This housing, 40.5 x 20 mm outside, joins a servo's two covers and carries its drive; 1,500 are needed a year. Heights run from its underside, x from mid-length: cover recesses 39.3 x 18.8 mm seat at 0 and 21.6, their rims ending at 1.7 and 20.6 with 0.5 mm seal gaps; motor (16 x 15, pilot 6, M1.6 screws at y ±5.8) at x 10.35 and potentiometer (pilot 5, shaft 3, M1.6 at y ±6.6) at x -10.25 both face up at 16.2; a 6 mm bore bearing sits above the potentiometer at 21.7 to 24.2, loaded 95 N sideways. A 3.52 mm bush enters at x 0.75, height 18.7, under a 15.4 mm wheel at 19.05 to 20.25, and holds a 2.005 mm pin whose foot is at 16.8; a second such pin stands above the motor's 5 mm pinion, which ends at 20.3, inside a wheel recessed 5.4 x 1.5 from 22.75; a round-ended board, 20.5 between centres and 8.7 radius, tops at 0.7; M2 screws pass at ±17.75, ±7.5; a grommet fills a 4.8 mm notch in the end at x -20.25, up to 4.5.

Bearing, pins and motor must keep their centres while the motor sheds heat, so the case is milled from 6061-T6 with a 2.5 mm deck across it. Gear seats are cut from above; motor, board and potentiometer rooms from below.

The bearing stands on a 6.9 mm post with a 5.99 mm spigot, bored 3.2 for the potentiometer shaft. At 95 N x 4.25 mm its foot sees about 14 N/mm².

The second pin needs a seat directly over the motor pinion. An 8 mm tower, bored 5.7, bridges it and is cut back to clear the first wheel. A 4.8 mm boss rises into the second wheel's recess, which makes the pin seat 2.8 mm deep above a 0.6 mm floor.

The motor bore is 16.1 mm. Side walls at the electronics are 1.2 mm, but only 0.57 mm in the lip, and pocket corners have radii for the cutter. The lips stand 0.03 mm a side clear of the cover rims.

CAD program (CadQuery, mm):

```python
"""Middle case. Its origin lies on the face of the lower lip; names that end in _Z are heights above the servo's base, 2.7 mm lower."""

import cadquery as cq

CASE_L, CASE_W, CASE_R = 40.5, 20, 1.2
WALL = 1.2
LEAD_IN = 0.2  # chamfer on seats and lips
COVER_Z = 4.4  # rim of the bottom cover
SEAL_GAP = 0.5  # each case O-ring shows in this gap
RED_H = 17.9  # outer wall of the middle case
RIM, RIM_R = 0.6, 1.1  # the covers' rims round the lips of the middle case
LOWER_RIM_H, RIM_H = 1.7, 1  # of the bottom cover and of the top case
LIP_PLAY = 0.03  # a side
MIDDLE_Z = COVER_Z - LOWER_RIM_H
RED_Z = COVER_Z + SEAL_GAP
TOP_Z = RED_Z + RED_H + SEAL_GAP
LIP_Z = TOP_Z + RIM_H
ROOM_R = CASE_W / 2 - WALL
SCREW_IN = 2.5  # case screws from both outer faces
SCREWS = [(i * (CASE_L / 2 - SCREW_IN), j * (CASE_W / 2 - SCREW_IN)) for i, j in ((-1, -1), (1, -1), (1, 1), (-1, 1))]
CASE_HOLE = 2.2
MOTOR_PINION, WHEEL_1 = (0.3, 14, 0.3), (0.3, 50, -0.3)
PINION_3, OUTPUT_WHEEL = (0.5, 12, 0.3), (0.5, 32, -0.3)
OUTPUT_X = -CASE_L / 2 + CASE_W / 2
CENTRE_X = OUTPUT_X + PINION_3[0] * (PINION_3[1] + OUTPUT_WHEEL[1]) / 2
MOTOR_X = CENTRE_X + WHEEL_1[0] * (MOTOR_PINION[1] + WHEEL_1[1]) / 2
BOARD_SUNK = 0.7
DECK_UNDER_Z, DECK_Z = 18.9, 21.4
MOTOR_BORE, MOTOR_WALL = 16.1, 1
POST, POCKET_R = 5, 2.1  # corner posts and inside corners of the electronics pocket
BRIDGE_L = 14  # the motor's wall is cut back from side to side, so that the case bears on bare laminate only
RECESS_EDGE = 0.15  # leads the board in
PILOT_D, PILOT_H, PILOT_SEAT = 6, 1, 1.3  # motor pilot
TOWER_D, TOWER_BORE, TOWER_ROOF_Z, TOWER_Z = 8, 5.7, 23.3, 25.2  # carries the short pin over the motor pinion
BOSS_D, BOSS_H = 4.8, 1.5  # the tower's boss reaches up into the second wheel
PIN_FLOOR, PIN_VENT = 0.6, 1.5  # the short pin stops on this floor, clear of the motor's shaft
BOSS_Z = TOWER_Z + BOSS_H
GEAR_1_ROOM_R = 7.9
POST_D, POST_BORE = 6.9, 3.2  # carries the lower bearing
SMALL_SCREW_D = 1.6
SMALL_HOLE = 1.8
MOTOR_SCREW_Y, POT_SCREW_Y = 5.8, 6.6
SPOT_FACE_D, SPOT_FACE_H = 3.4, 0.2  # under the motor screws, which then engage one diameter
NOTCH_W, NOTCH_Z = 4.8, 7.2  # for the grommet
BEARING_BORE = 6
BEARING_W = 2.5
RUNNING_PLAY = 0.01
PIN_SEAT = 2  # the pins follow the smallest reamer
BUSH_SEAT = 3.5
BUSH_SEAT_L = 1.9
BUSH_DRILL, REAMER_SHORT = 3.4, 0.5  # a reamer stops short of a blind hole's floor
OUTPUT_Z = 24.4
SPIGOT_D, SPIGOT_Z = BEARING_BORE - RUNNING_PLAY, OUTPUT_Z + BEARING_W  # the lower bearing slips on by hand
POT_PILOT_D = 5


def case_outline(inset=0.0, radius=CASE_R):
    return cq.Sketch().rect(CASE_L - 2 * inset, CASE_W - 2 * inset).vertices().fillet(radius).reset()


def oval(radius):
    """The round-ended room inside the cases."""
    return cq.Sketch().slot(-2 * OUTPUT_X, 2 * radius)


def electronics_pocket():
    left = OUTPUT_X - ROOM_R
    return (
        cq.Sketch()
        .push([((left + MOTOR_X) / 2, 0)])
        .rect(MOTOR_X - left, 2 * ROOM_R)
        .reset()
        .push([(MOTOR_X, 0)])
        .circle(MOTOR_BORE / 2 + MOTOR_WALL, mode="s")
        .reset()
        .rarray(CASE_L, CASE_W, 2, 2)
        .rect(2 * POST, 2 * POST, mode="s")
        .reset()
        .vertices(">Y or <Y or <X")
        .fillet(POCKET_R)
        .reset()
    )


def bridge_outline():
    return (
        cq.Sketch()
        .push([(MOTOR_X - MOTOR_BORE / 2, 0)])
        .rect(BRIDGE_L, 2 * ROOM_R)
        .reset()
        .vertices()
        .fillet(POCKET_R)
        .reset()
    )


def tower_outline(x, d):
    """A round post of the deck, cut back where the first wheel passes."""
    return (
        cq.Sketch()
        .push([(x, 0)])
        .circle(d / 2)
        .reset()
        .push([(CENTRE_X, 0)])
        .circle(GEAR_1_ROOM_R, mode="s")
        .reset()
    )


def prism(sketch, z, h):
    """The outline, extruded upwards from height z."""
    return cq.Workplane(origin=(0, 0, z)).placeSketch(sketch).extrude(h)


def cylinders(d, h, points, z=0):
    return cq.Workplane(origin=(0, 0, z)).pushPoints(points).circle(d / 2).extrude(h)


def turned(profile, x, z):
    """A round piece, from (diameter, height) corners of its half section."""
    return (
        cq.Workplane("XZ", origin=(x, 0, z))
        .polyline([(d / 2, h) for d, h in profile])
        .close()
        .revolve(360, (0, 0, 0), (0, 1, 0))
    )


def seat(d, depth, way=1):
    """Profile of a flat-bottomed seat with a lead-in, from its mouth at height 0."""
    return [(0, 0), (d + 2 * LEAD_IN, 0), (d, way * LEAD_IN), (d, way * depth), (0, way * depth)]


def bush_seat(way):
    reamed = BUSH_SEAT_L - REAMER_SHORT
    return [*seat(BUSH_SEAT, reamed, way)[:-1], (BUSH_DRILL, way * reamed), (BUSH_DRILL, way * BUSH_SEAT_L), (0, way * BUSH_SEAT_L)]


outline, lip, tray = case_outline(), case_outline(RIM + LIP_PLAY, RIM_R), oval(ROOM_R)
post, tower, boss = tower_outline(OUTPUT_X, POST_D), tower_outline(MOTOR_X, TOWER_D), tower_outline(MOTOR_X, BOSS_D)
pocket, bridge = electronics_pocket(), bridge_outline()
deck, under, height = DECK_Z - MIDDLE_Z, DECK_UNDER_Z - MIDDLE_Z, LIP_Z - MIDDLE_Z
through = SPIGOT_Z  # longer than the case is high

case = prism(lip, 0, height).faces("<Z or >Z").edges().chamfer(LEAD_IN)
case = case.union(prism(outline, RED_Z - MIDDLE_Z, RED_H))

# Gear deck with the bearing post and the tower
case = (
    case.cut(prism(tray, deck, height - deck))
    .union(prism(post, deck, OUTPUT_Z - DECK_Z))
    .union(prism(tower, deck, TOWER_Z - DECK_Z))
    .union(prism(boss, TOWER_Z - MIDDLE_Z, BOSS_H))
    .union(cylinders(SPIGOT_D, SPIGOT_Z - DECK_Z, [(OUTPUT_X, 0)], deck))
    .faces(">Z")
    .edges()
    .chamfer(LEAD_IN)
)

# The board's recess, and rooms for the motor and the electronics
case = case.cut(prism(tray, 0, BOARD_SUNK))
case = case.newObject(case.faces("<Z").val().innerWires()).edges().chamfer(RECESS_EDGE)
case = (
    case.cut(prism(pocket, 0, under))
    .cut(prism(bridge, 0, RED_Z - MIDDLE_Z))
    .cut(cylinders(MOTOR_BORE, under, [(MOTOR_X, 0)]))
    .cut(cylinders(TOWER_BORE, TOWER_ROOF_Z - MIDDLE_Z, [(MOTOR_X, 0)]))
    .cut(cylinders(PIN_VENT, through, [(MOTOR_X, 0)]))
    .cut(cylinders(POST_BORE, through, [(OUTPUT_X, 0)]))
)

# Seats of the motor's and the potentiometer's pilots, of the pin bush and of the short pin
for x, z, profile in (
    (MOTOR_X, under, seat(PILOT_D, PILOT_SEAT)),
    (OUTPUT_X, under, seat(POT_PILOT_D, PILOT_H)),
    (CENTRE_X, deck, bush_seat(-1)),
    (MOTOR_X, BOSS_Z - MIDDLE_Z, seat(PIN_SEAT, BOSS_Z - TOWER_ROOF_Z - PIN_FLOOR, -1)),
):
    case = case.cut(turned(profile, x, z))

motor_screws = [(MOTOR_X, -MOTOR_SCREW_Y), (MOTOR_X, MOTOR_SCREW_Y)]
case = (
    case.cut(cylinders(SMALL_HOLE, through, motor_screws))
    .cut(cylinders(SPOT_FACE_D, SPOT_FACE_H, motor_screws, deck - SPOT_FACE_H))
    .cut(cylinders(SMALL_SCREW_D, through, [(OUTPUT_X, -POT_SCREW_Y), (OUTPUT_X, POT_SCREW_Y)]))  # M1.6
    .cut(cylinders(CASE_HOLE, through, SCREWS))
    .cut(
        cq.Workplane(origin=(-CASE_L / 2, 0, 0)).box(
            4 * WALL, NOTCH_W, NOTCH_Z - MIDDLE_Z, centered=(True, True, False)
        )
    )
)

result = case
```
